A stainless scrap bin is carried at its front by two hangers, bolted through the front wall to a doubler inside. Three keels under the floor end short of that wall. This piece, one over each keel, has to carry their load round the corner and up to the doubler.

Datum: the inner faces of front wall and floor.

- Sheet: 3.42 mm stainless 304. The corner between wall and floor is folded in three flats on an outer radius of 100 mm.
- Keel: under the floor, starting 102 mm from the wall.
- Doubler: 9.53 mm thick, on the wall from 829 to 983 mm height.
- Top rim: a 38.1 mm square tube on the wall, its underside at 1,236 mm.
- Outside the wall only 4 mm is free.
- Load: 12.2 kN on the hangers, 61 mm ahead of the wall's inner face, shared by three.
- Reach into the bin at most 70 mm; scrap must slide off.
- 30 a year.

With 4 mm free outside, the rib has to stand inside the bin. It is one L-shaped plate, laser-cut from 6.35 mm stainless 304 like the sheet, so that it welds to it and resists the same coolant.

The hangers pull ahead of the wall and bend it: 12.2 kN × 61 mm / 3 = 248 N m a rib. The rib is 60 mm deep, and 50 mm where it passes over the doubler. There it alone takes this with 92 MPa, before wall and doubler help.

The foot runs 397 mm along the floor, so it overlaps the keel below by almost 300 mm. The heel has flats that follow the folded corner with about 0.5 mm of room. A notch fits over the doubler, and the top ends under the rim tube.

Abrupt ends would crack the thin sheet and catch scrap. The depth therefore tapers to 10 mm at the toe and 33 mm at the top, and the inner corner is cut off at an angle.

The legs of the angle are only 20 mm, so its middle stands 70 mm from wall and floor, the most that is allowed. With legs of 70 mm it would stand 95 mm from them, and 91 mm from the folded corner. Where the keel starts, the 60 mm plate alone takes 12.2 kN × 163 mm / 3 = 663 N m with 174 MPa. The stress is highest at the angle's lower end, where the sloping heel leaves a depth of 53 mm: 12.2 kN × 134 mm / 3 = 545 N m gives 183 MPa there. 304 yields at about 210 MPa.

The part in CadQuery (millimetres):

```python
"""Front rib.

X runs from the front wall into the bin, Z up. The wall's inner face is at x = 806.42, the floor's at z = 303.42; the plate's middle is at y = 0.
"""

from math import cos, radians, sin
import cadquery as cq

WALL_T = 3.42
THIN_T = 6.35
PLATE_T = 9.53
POST_R = 5
BIN_FRONT = 803
BIN_FLOOR = 300
BIN_TOP = 1580
BIN_R = 100
RIM_SIZE = 38.1
STIFFENER_DEPTH = 60
HANGER_Z = (1152, 1266)
INNER_X, INNER_Z, DOUBLER_Z = BIN_FRONT + WALL_T, BIN_FLOOR + WALL_T, (HANGER_Z[0] - 20, HANGER_Z[1] + 20)
RIM_Z = BIN_TOP - RIM_SIZE / 2 - 2

x, z, toe, top, r = INNER_X + STIFFENER_DEPTH, INNER_Z + STIFFENER_DEPTH, BIN_FRONT + 400, RIM_Z - RIM_SIZE / 2, BIN_R - WALL_T - 0.6
knuckle = [(BIN_FRONT + BIN_R - r * cos(a), BIN_FLOOR + BIN_R - r * sin(a)) for a in map(radians, (30, 60))]
doubler = cq.Workplane(origin=(INNER_X, 0, sum(DOUBLER_Z) / 2)).box(
    2 * PLATE_T, 2 * THIN_T, DOUBLER_Z[1] - DOUBLER_Z[0] + 1
)
rib = (
    cq.Workplane("XZ")
    .polyline([
        (INNER_X, top), (INNER_X, BIN_FLOOR + BIN_R + 2), *knuckle, (BIN_FRONT + BIN_R + 2, INNER_Z), (toe, INNER_Z), (toe, INNER_Z + 10),
        (toe - 120, z), (x + 20, z), (x, z + 20), (x, top - 140), (INNER_X + RIM_SIZE - POST_R, top),
    ])
    .close()
    .extrude(THIN_T / 2, both=True)
    .cut(doubler)
)

result = rib
```
